Four wheels press against the underside of a steel plate while a cutter works just in front of them. This guard keeps chips and fingers away from the wheels' front and from both ends of the row.

Measured from the wheels' axis (z 0, up), mid-width (x 0) and the front face of the jaw that carries them (y 0, backward):

- Wheels: 56 across, centred at x ±38 and ±147, from y −44 to y −4. The plate runs on their tops, at z 28, and must not touch the guard.
- Jaw ends: flat, at x ±179, with an M4 thread in each at y 6, z 0.
- Two fixed arms below, x ±113 to ±135. At the widest opening their tops stand at z −30 at y −49, and rise further forward.
- A fixed sheet on the left arm's outside, x −135 to −136.5: its back edge is at y −51, and at wide openings the guard moves up and down just behind it.
- Light knocks only. 300 a year.

The guard is a shallow U of 1.5 mm DC01 steel, laser-cut, folded twice and powder-coated. Its front stands 3.5 mm ahead of the wheels and 2 mm behind the left arm's sheet, and its sides lie flat on the jaw's ends.

Height is the tight dimension. The top edge is at z 26, 2 mm below the wheels' treads, so the plate meets the wheels first. The bottom edge is at z −28, level with the wheels and 2 mm clear of the arms when the clamp is widest.

Only a tab 24 mm high on each side reaches back over the jaw, and two M4 screws hold it, at z 7 and z −7. The rest of each side ends 3 mm ahead of the jaw. One screw a side is too few: both lie on one line, and only friction keeps the guard from tilting about it. Tightened to 2 N m, they hold about 2 × 2500 N × 0.15 × 3 mm = 2.3 N m, so some 40 N on the front edge, 55 mm away, tilts it, and 2° brings it against the plate. Four screws, each 7 mm off that line, hold about 4 × 2500 N × 0.15 × 7 mm = 10.5 N m, or some 190 N on the front edge. If a harder knock makes them slip, the play in their 4.3 mm holes lets the front rise by 1.2 mm, or by 1.8 mm with the thinnest M4 thread, which is still short of the plate. The jaw's designer is asked for two M4 threads in each end, 8 mm deep at y 6, z 7 and z −7, in place of the one at z 0.

The part in CadQuery (millimetres):

```python
"""Wheel shield. Here the jaw's front face is at y 117 and the wheels' axis at z -88."""

import cadquery as cq

OPENING = 60
BODY_X = 179
RIB_BACK = 129
SHEET = 1.5
WHEEL_D = 56
LOWER_Z = -OPENING - WHEEL_D / 2

SHIELD_SCREWS = [(123, LOWER_Z + 7), (123, LOWER_Z - 7)]  # (y, z), on both ends

top, foot, x = LOWER_Z + 26, LOWER_Z - 28, BODY_X + SHEET


def block(half_width, front, r):
    """A block from front to RIB_BACK, with its front corners rounded."""
    return (
        cq.Workplane("XY", origin=(0, front, foot))
        .box(2 * half_width, RIB_BACK - front, top - foot, centered=(True, False, False))
        .edges("|Z and <Y")
        .fillet(r)
    )


# Bent sheet
shield = block(x, 68, 1.5 + SHEET).cut(block(BODY_X, 68 + SHEET, 1.5))

# Side outline, with a tab for the screws at each end
side = (
    cq.Workplane("YZ", origin=(-x, 0, 0))
    .polyline([
        (60, top),
        (60, foot),
        (114, foot),
        (114, LOWER_Z - 12),
        (RIB_BACK, LOWER_Z - 12),
        (RIB_BACK, LOWER_Z + 12),
        (114, LOWER_Z + 12),
        (114, top),
    ])
    .close()
    .extrude(2 * x)
    .edges("|X and (not <Y)")
    .fillet(5)
)
shield = shield.intersect(side)

# Screw holes, a close fit so that the guard can't tilt as far as the plate
screws = cq.Workplane("YZ", origin=(-x, 0, 0)).pushPoints(SHIELD_SCREWS).circle(4.3 / 2).extrude(2 * x)
result = shield.cut(screws)
```
